- Carries a vise's moving jaw in and out of the body and keeps it upright. The lead screw and its nut lie inside.
- Datum: the slide's front end and its axis, jaws shut.
- Jaw: socket 49.40 mm square with R12 corners, 60 mm deep; a 5 mm pin crosses its lower wall at 25 mm.
- Retainer plate, 30 mm wide, enters from below in the first 6 mm.
- Body: tunnel 50.2 mm square with R9.5 corners, its mouth at 79.5 mm. Play 0.1 to 0.3 mm, travel 134 mm.
- Nut: 31 mm barrel on the axis. Its 50 mm pilot face lies at 275 mm. Two side ears, 10 mm wide, reach forward to 259 mm and out to the tunnel's walls.
- Loads: 1.73 kN m of bending behind the jaw; at full opening, 23 kN downward on the tail from the tunnel's roof.
- Greased, with filings about. 4,000 a year, at low cost.

Bending calls for depth, and the nut needs a hollow, so a square tube fits both. Cold-drawn S355 tube, 50 mm with an 8 mm wall, runs on its flats as drawn. That saves machining four long faces and leaves 0.2 mm of play in the tunnel. Its 34 mm inside clears the nut's barrel by 1.5 mm all round.

The front 64 mm is milled to 49.43 mm with R12 corners, for a press fit in the jaw. This is the weakest section behind the jaw: 1.73 kN m / 13,200 mm³ = 131 MPa.

Guidance at full opening depends on length, so the tube is 273.5 mm long and stops 1.5 mm short of the nut's pilot. To get that far, its tail is forked: slots 13 mm wide and 16.5 mm deep in both side walls pass the ears. The fork bears the highest stress: at full opening the tunnel's roof bends its upper prong, worst 14 mm from the end, with 23 kN × 14 mm / 1,290 mm³ = 250 MPa, against a yield of 355 MPa.

A gap 32 mm wide in the lower wall at the front lets the retainer in.

CAD program (CadQuery, mm):

```python
"""Slide. Along x, from its end in the jaw. Cold-drawn square tube, which runs on its flats as drawn."""

import cadquery as cq

GRIP_X = 83
TAIL_X = -114
SLIDE, SLIDE_R, TUBE_WALL = 50, 10, 8  # the wall carries the tail's load at full opening
TAIL_PLAY, SLIDE_CHAMFER, FORK_L, FORK_W = 1.5, 0.5, 16.5, 13  # shut, the forked tail passes the nut's ears and all but meets its pilot
SOCKET_X, SOCKET, SOCKET_R = 80, 49.4, 12  # the slide is pressed in and pinned
SIZED_L, SOCKET_FIT = 64, 0.03  # the slide's milled end is gauged and paired with a socket, 0.01 to 0.05 tight all round
SLIDE_PIN_X = 55
GAP_L, GAP_W = 7, 32  # the retainer's way in through the slide's lower wall
PILOT_L = 2
PIN_D = 5
SLIDE_L = GRIP_X + SOCKET_X - TAIL_X - PILOT_L - TAIL_PLAY
SIZED, SIZED_R = SOCKET + SOCKET_FIT, SOCKET_R + SOCKET_FIT / 2

sized_end = (
    cq.Workplane("YZ")
    .rect(SIZED, SIZED)
    .extrude(-SIZED_L)
    .edges("|X")
    .fillet(SIZED_R)
    .faces(">X")
    .edges()
    .chamfer(SLIDE_CHAMFER)
)
bore = (
    cq.Workplane("YZ")
    .rect(SLIDE - 2 * TUBE_WALL, SLIDE - 2 * TUBE_WALL)
    .extrude(-SLIDE_L)
    .edges("|X")
    .fillet(SLIDE_R - TUBE_WALL)
)
gap = cq.Workplane("XY").rect(2 * GAP_L, GAP_W).extrude(-SLIDE)
fork = (
    cq.Workplane("XZ")
    .center(-SLIDE_L, 0)
    .slot2D(2 * FORK_L, FORK_W)
    .extrude(SLIDE, both=True)
)
pin_hole = (
    cq.Workplane("XY")
    .center(SLIDE_PIN_X - SOCKET_X, 0)
    .circle(PIN_D / 2)
    .extrude(-SLIDE)
)

slide = (
    cq.Workplane("YZ")
    .workplane(offset=-SIZED_L)
    .rect(SLIDE, SLIDE)
    .extrude(SIZED_L - SLIDE_L)
    .edges("|X")
    .fillet(SLIDE_R)
    .faces("<X")
    .edges()
    .chamfer(SLIDE_CHAMFER)
    .union(sized_end)
    .cut(bore)
    .cut(gap)
    .cut(fork)
    .cut(pin_hole)
)

result = slide
```
